Motor and sensor leads run along a carriage right beside a turning shaft. If one sags onto the shaft it wears through.

Coordinates: x along the carriage from its middle; y = 0 is 6.5 mm in front of the shaft's axis, positive toward the shaft; z from the base's underside.

- Shaft: 9.5 mm across, axis at z 16, passing the whole length.
- Leads: between y −11 and −1.8, up to z 23.5, to be kept off the shaft from x 30 to 134.
- Base top at z 1.52, with M3 studs at x 74 and 126, y −8.5.
- From x 22 to 48 a neighbour's foot, 4.2 mm high, can slide back as far as y 0.
- A self-adhesive lead clip needs a flat patch on the leads' side, x 90 to 100, z 9 to 28.
- No load but the leads' own weight.
- 1,000 a year, dry room.

This is a fence, and a bent strip does it: 1.52 mm DC01, laser cut, zinc plated, with one bend. The foot turns away from the shaft and lies under the leads, where the studs are.

The wall's face stands at y 0, leaving 6.5 − 4.76 = 1.7 mm to the shaft. That is close, but both are fixed to the same base and the wall carries nothing.

From x 60 to 134 it is 32 mm high, well above the leads. The stretch from x 30 to 60 has no stud to stand on and a neighbour's foot sliding beneath it. There the wall continues as a wing, 24 mm high, with its lower edge at z 6.5, so it clears the 4.2 mm foot.

The patch for the clip is left plain; a small slot is cut near the right end.

Windows would defeat the fence. The shaft stands at z 11.2 to 20.8. A window at x 108 to 126 and z 9 to 20 would bare 8.8 mm of that height right beside the leads, and even one at x 69 to 83 that begins at z 19 would bare the top 1.8 mm. A lead that bows through either rubs on the shaft. Nothing needs a window, so the wall has none. The slot starts at z 24.2, above leads and shaft.

The model, in build123d:

```python
"""Cable guard. Stands between the leads and the cross shaft; y = 0 is the face toward the shaft."""

from build123d import *

T = 1.52  # thickness of the sheet
BEND_R = 1.5
OUT = BEND_R + T  # from an outside corner to the end of its bend
DECK = T  # top of the base
WALL_FOOT = DECK + OUT  # where the wall leaves its bend
M3_CLEAR = 3.4
GUARD_SPAN, GUARD_Y, GUARD_HEIGHT, GUARD_STUDS = (60, 134), 97.5, 32, [(74, 89), (126, 89)]
GUARD_WING = (30, 24)  # x of the wing's end, z of its top


def outline(*corners):
    """A face through (x, y) corners; a third number rounds that corner."""
    face = Face(Wire.make_polygon([corner[:2] for corner in corners]))
    for corner in corners:
        if len(corner) == 3:
            face = face.fillet_2d(corner[2], [face.vertices().sort_by_distance(corner[:2])[0]])
    return face if face.normal_at().Z > 0 else -face


def fold(start, end, first, second, thick=T):
    """A right-angle bend along the outside corner from start to end, whose legs leave toward first and second."""
    start, end, first, second = map(Vector, (start, end, first, second))
    out = BEND_R + thick
    with BuildSketch(Plane(start + (first + second) * out, -first, first.cross(second))) as quarter:
        Circle(out)
        Circle(BEND_R, mode=Mode.SUBTRACT)
        Rectangle(out, out, align=Align.MIN, mode=Mode.INTERSECT)
    extrude(quarter.sketch, amount=(end - start).length, dir=(end - start).normalized())


Y = Vector(0, 1, 0)
Z = Vector(0, 0, 1)

(left, right), (wing_end, wing_top), foot = GUARD_SPAN, GUARD_WING, 15
with BuildPart() as guard:
    with BuildSketch(Plane.XY.offset(DECK)):
        add(outline((left, -OUT), (left, -foot, 3), (right, -foot, 3), (right, -OUT)))
        with Locations(*[(x, y - GUARD_Y) for x, y in GUARD_STUDS]):
            Circle(M3_CLEAR / 2, mode=Mode.SUBTRACT)
    extrude(amount=T)
    fold((left, 0, DECK), (right, 0, DECK), -Y, Z)
    with BuildSketch(Plane.XZ):
        add(outline((left, WALL_FOOT), (right, WALL_FOOT), (right, GUARD_HEIGHT - 4), (right - 4, GUARD_HEIGHT), (left, GUARD_HEIGHT, 2),
                    (left, wing_top, 2), (wing_end, wing_top, 3), (wing_end, WALL_FOOT + 2, 3), (left, WALL_FOOT + 2, 1)))
        with Locations((right - 15, 26)):  # above leads and shaft
            SlotOverall(9, 3.5, mode=Mode.SUBTRACT)
    extrude(amount=T)

result = guard.part
```
